Inside an air purifier, this wall parts the filter room from the fan room above. Datum: machine axis on the floor, z up, rear +y.

- Shell round it: 175.2 mm inside half width at z = 307. Its bosses end there at (±128.3, 128.3) and (±125.1, -125.1); posts at (±167, ±32). All take 2.9 mm screws from above.
- The filter slides in from the rear. Its foam ring, 206 to 226 mm across, stands up to z = 300 and must be squeezed by about a third of its 8 mm.
- Fan eye: 168 mm bore, from z = 316 up; no contact, small leak.
- On top: fan duct, 2.9 mm screws at (±102.1, ±102.1); two carrying handles, screws at (±151, ±20), seats at z = 310.5, together 98 N; a 48 x 12 mm sensor at (0, 165.7). Behind the sensor the shell has a flat inside, 46 mm wide, at y = 174.3.
- Cable plugs pass at (±151, 0), 12 x 22 mm.
- With the filter out, a 5.6 mm probe must not reach the fan.
- UL 94 V-0. 30,000 a year.

One V0 ABS moulding can be wall, gasket seat, fan inlet and finger guard. The plate is 2.5 mm thick at z = 307. Round the inlet it dips to z = 297.4, which squeezes the foam by 2.6 mm. The dip's outer side is a ramp 18 mm wide, so the foam is pressed down gradually as the filter slides in.

From the seat a rounded mouth narrows to 158 mm and rises to z = 320, 4 mm into the fan's eye. The gap round its lip is 2.6 to 3 mm: enough for play, with little air running back.

The guard consists of 12 rings, 1.7 mm wide at a pitch of 6.4 mm. Their slots are 4.7 mm, which stops the probe. Spokes every 30 degrees hold them, and only four run to the innermost ring, to keep the middle open.

Bosses for duct and handles hang below the plate. The duct's two rear ones lie over the foam's way in: if they reached down to z = 299.5 like the handles', the foam would catch on their square edges by 0.5 mm as the filter slides in. So the duct's bosses end at z = 301, 1 mm above the foam, which leaves 8.5 mm for the screws. The handles' 98 N is shared by four screws, 25 N each on average. The mould parts at the rim and shuts off on top of the guard, without slides.

The part in CadQuery (millimetres):

```python
"""Bulkhead."""

import math
import cadquery as cq

WALL = 2.5
DRAFT, LONG_DRAFT = 1, 0.6
BOSS, PILOT, CLEAR = 6.2, 2.3, 3.3  # for 2.9 thread-forming screws
SIDES = (1, -1)  # left, right
BODY = (120, 47)
FOOT = (87, 34)
HALF, SHELL_WALL = 180, 3.2
RIM = 461
BROW = 299
GASKET_D = (206, 226)
SEAT_Z = 297.4
POST_SCREWS = [(167, 32), (167, -32)]
BULKHEAD, INLET_D, INLET_TOP, SHELL_BOSS_HALF, CABLE_X = 307, 158, 320, (168.5, 164), 151  # the shell's bosses: rear, front
GUARD_PITCH, GUARD_BAR = 6.4, 1.7  # the inlet's slots are 4.7 wide, and stop a child's finger
GRIP_SCREWS = [(151, 20), (151, -20)]
GRIP_SEAT = BULKHEAD + WALL + 1
DUCT_FOOT_HALF = 135
DUST_AT, DUST_SIZE = (0, 165.7), (48, 12, 37)
DUST_SEAT = SHELL_WALL + 0.9


def slope(degrees):
    return math.tan(math.radians(degrees))


def polar(length, degrees):
    return cq.Vector(length * math.cos(math.radians(degrees)), length * math.sin(math.radians(degrees)))


def skin(z):
    """Half width of the body at a height."""
    return HALF - (RIM - z) * slope(LONG_DRAFT)


def corners(half, family=BODY):
    """The middles of the plan's corner arcs."""
    past, corner = family
    reach = corner * math.sqrt(2) + half + past - math.hypot(corner + past, corner)
    return [polar(reach, a) for a in range(45, 360, 90)]


def plan(half, z, family=BODY):
    """The plan's outline at a height: four shallow arcs, joined by tangent corner arcs."""
    past, corner = family
    turn = math.degrees(math.atan2(corner, corner + past))
    start = polar(-past, 0) + polar(half + past, -turn)
    outline = cq.Workplane("XY", origin=(0, 0, z)).moveTo(start.x, start.y)
    for way, middle in zip(range(0, 360, 90), corners(half, family)):
        side_end = polar(-past, way) + polar(half + past, way + turn)
        corner_end = polar(-past, way + 90) + polar(half + past, way + 90 - turn)
        outline = outline.threePointArc(polar(half, way), side_end).threePointArc(middle, corner_end)
    return outline.close()


def cones(places, root, tip, d=BOSS):
    """Bosses or cored pockets, d across at the tip."""
    height = abs(tip - root)
    cone = cq.Solid.makeCone(d / 2 + height * slope(LONG_DRAFT), d / 2, height, dir=cq.Vector(0, 0, tip - root))
    return cq.Workplane("XY", origin=(0, 0, root)).pushPoints(places).eachpoint(lambda place: cone.moved(place), True)


def drill(places, d):
    """Straight holes through the plate."""
    return cq.Workplane("XY", origin=(0, 0, BULKHEAD)).pushPoints(places).circle(d / 2).extrude(WALL)


def cored(places, mouth, floor, d=PILOT):
    """Holes left by tapered pins, d across at the mouth."""
    return cones(places, mouth, floor, d - 2 * abs(floor - mouth) * slope(LONG_DRAFT))


def rib(start, end, root, tip, t):
    """A straight rib along x, t thick at the tip."""
    inset = abs(tip - root) * slope(LONG_DRAFT)
    return (
        cq.Workplane("XY", origin=((start + end) / 2, 0, root))
        .rect(end - start, t + 2 * inset)
        .workplane(offset=tip - root)
        .rect(end - start - 2 * inset, t)
        .loft(ruled=True)
    )


SHELL_BOSSES = corners(SHELL_BOSS_HALF[0])[:2] + corners(SHELL_BOSS_HALF[1])[2:]
DUCT_FEET = corners(DUCT_FOOT_HALF, FOOT)
BULKHEAD_SCREWS = SHELL_BOSSES + [cq.Vector(s * x, y) for s in SIDES for x, y in POST_SCREWS]
GRIP_BOSSES = [(s * x, y) for s in SIDES for x, y in GRIP_SCREWS]

r, seat, top = INLET_D / 2, GASKET_D[1] / 2 + 2, BULKHEAD + WALL

bulkhead = plan(skin(BULKHEAD) - SHELL_WALL - 0.4, BULKHEAD).extrude(WALL)
bulkhead = bulkhead.cut(
    cq.Workplane("XY", origin=(0, skin(BULKHEAD) - DUST_SEAT - 0.4, BULKHEAD))
    .box(2 * HALF, HALF, WALL, centered=(True, False, False))
)
bulkhead = bulkhead.cut(drill([(0, 0)], 2 * (seat + 17)))

# the gasket's seat with its ramp, and the bell mouth
inlet = (
    cq.Workplane("XZ")
    .moveTo(r + 13, SEAT_Z)
    .lineTo(seat, SEAT_Z)
    .lineTo(seat + 18, BULKHEAD)
    .lineTo(seat + 18, top)
    .lineTo(seat + 17, top)
    .lineTo(seat - 0.7, SEAT_Z + WALL)
    .lineTo(r + 13, SEAT_Z + WALL)
    .radiusArc((r + 2.8, SEAT_Z + 12.5), 10.5)
    .lineTo(r + 2.2, INLET_TOP)
    .lineTo(r, INLET_TOP)
    .lineTo(r + 0.3, SEAT_Z + 12.5)
    .radiusArc((r + 13, SEAT_Z), -13)
    .close()
    .revolve(360, (0, 0, 0), (0, 1, 0))
)
bulkhead = bulkhead.union(inlet)

# finger guard
rings, bar = [r + GUARD_BAR / 2 - k * GUARD_PITCH for k in range(1, 13)], GUARD_BAR / 2
guard = cq.Workplane("XZ")
for x in rings:
    guard = guard.polyline([
        (x - bar, INLET_TOP),
        (x + bar, INLET_TOP),
        (x + bar - 0.1, INLET_TOP - 3),
        (x - bar + 0.1, INLET_TOP - 3),
    ]).close()
guard = guard.revolve(360, (0, 0, 0), (0, 1, 0))
for a in range(0, 360, 30):
    spoke = rib(rings[-4] if a % 90 else rings[-1], r + 1, INLET_TOP, INLET_TOP - 4, 1.8)
    guard = guard.union(spoke.rotate((0, 0, 0), (0, 0, 1), a))
bulkhead = bulkhead.union(guard)

bulkhead = bulkhead.union(cones(DUCT_FEET, top, BROW + 2))  # the filter's foam slides in 1 below the rear ones
bulkhead = bulkhead.cut(cored(DUCT_FEET, top, BROW))
bulkhead = bulkhead.union(cones(GRIP_BOSSES, top, BROW + 0.5))
bulkhead = bulkhead.union(cones(GRIP_BOSSES, top, GRIP_SEAT - 0.02, BOSS + 1))
bulkhead = bulkhead.cut(cored(GRIP_BOSSES, GRIP_SEAT, BROW))
bulkhead = bulkhead.cut(drill(BULKHEAD_SCREWS, CLEAR))

dust_wall = (
    cq.Workplane("XY", origin=(*DUST_AT, top))
    .placeSketch(cq.Sketch().rect(DUST_SIZE[0] + 4, DUST_SIZE[1] + 4).vertices().fillet(1.5))
    .extrude(8, taper=DRAFT)
)
dust_pocket = (
    cq.Workplane("XY", origin=(*DUST_AT, top + 8))
    .rect(DUST_SIZE[0] + 0.7, DUST_SIZE[1] + 0.7)
    .workplane(offset=-8)
    .rect(DUST_SIZE[0] + 0.7 - 16 * slope(DRAFT), DUST_SIZE[1] + 0.7 - 16 * slope(DRAFT))
    .loft(ruled=True)
)
bulkhead = bulkhead.union(dust_wall.cut(dust_pocket))

# the cables' plugs pass these holes
for s in SIDES:
    bulkhead = bulkhead.cut(
        cq.Workplane("XY", origin=(s * CABLE_X, 0, BULKHEAD)).rect(12, 22).extrude(WALL).edges("|Z").fillet(3)
    )

result = bulkhead
```
